A nylon finger has a root that can swing sideways on a thin leaf. For most tests this part keeps it straight while a tendon pulls up to 18 N along the finger. It goes by hand into a reamed 3 mm hole, countersunk to 3.6 mm, that runs through three pieces in line. Measured from the root face, the collar fills 0 to 11.4 mm, a ring 13.6 to 18.7 mm and the land 20.9 to 26.2 mm. It must not creep out in use, yet come out with tweezers. The next unit stands 35 mm from the root face at its closest. Twenty a year, for a dry lab.

The pin has to reach the land and still leave past the next unit. At 26 mm under the head it enters the land by 5 mm, and with its 1.5 mm head it needs 27.5 mm of the 35 mm to come out.

I turn it from 303 stainless. It is handled with bare fingers, and stainless needs no plating that would upset the fit. The shank is 2.98 mm, so it slides through all three pieces. Only a 2 mm band under the head is larger, 3.03 mm, and grips the nylon collar. A tight fit over the full length would be hard to push in past two gaps. The tip tapers over 0.3 mm to find the ring and the land. The 4 mm head has a groove 0.6 mm wide for the tweezers.

The model, in build123d:

```python
"""Lock pin. It holds the root straight while the palm tendon works, and is taken out for the sideways bend."""

from build123d import *

lock_d = 3
lock_len = 26
lock_play = 0.02
band_tight, band_len = 0.03, 2  # under its head the lock pin is tight in the collar, and pulls out with about 30 N
head_d, head_len, head_neck_d, head_neck_len = 4, 1.5, 2.8, 0.6  # tweezers take it by a groove
lead_in = 0.3


def half_section(*corners):
    """The half section of a round piece, from corners (x, diameter)."""
    with BuildSketch() as section:
        with BuildLine():
            Polyline(*[(x, d / 2) for x, d in corners], close=True)
        make_face()
    return section.sketch


def ring_section(x0, x1, bore, d):
    return half_section((x0, bore), (x1, bore), (x1, d), (x0, d))


shank, band = lock_d - lock_play, lock_d + band_tight
with BuildPart() as pin:
    revolve(half_section((head_len, 0), (head_len, head_d), (0, head_d), (0, band), (-band_len, band), (-band_len - lead_in, shank),
                         (lead_in - lock_len, shank), (-lock_len, shank - 2 * lead_in), (-lock_len, 0)), Axis.X)
    revolve(ring_section((head_len - head_neck_len) / 2, (head_len + head_neck_len) / 2, head_neck_d, head_d), Axis.X, mode=Mode.SUBTRACT)

result = pin.part
```
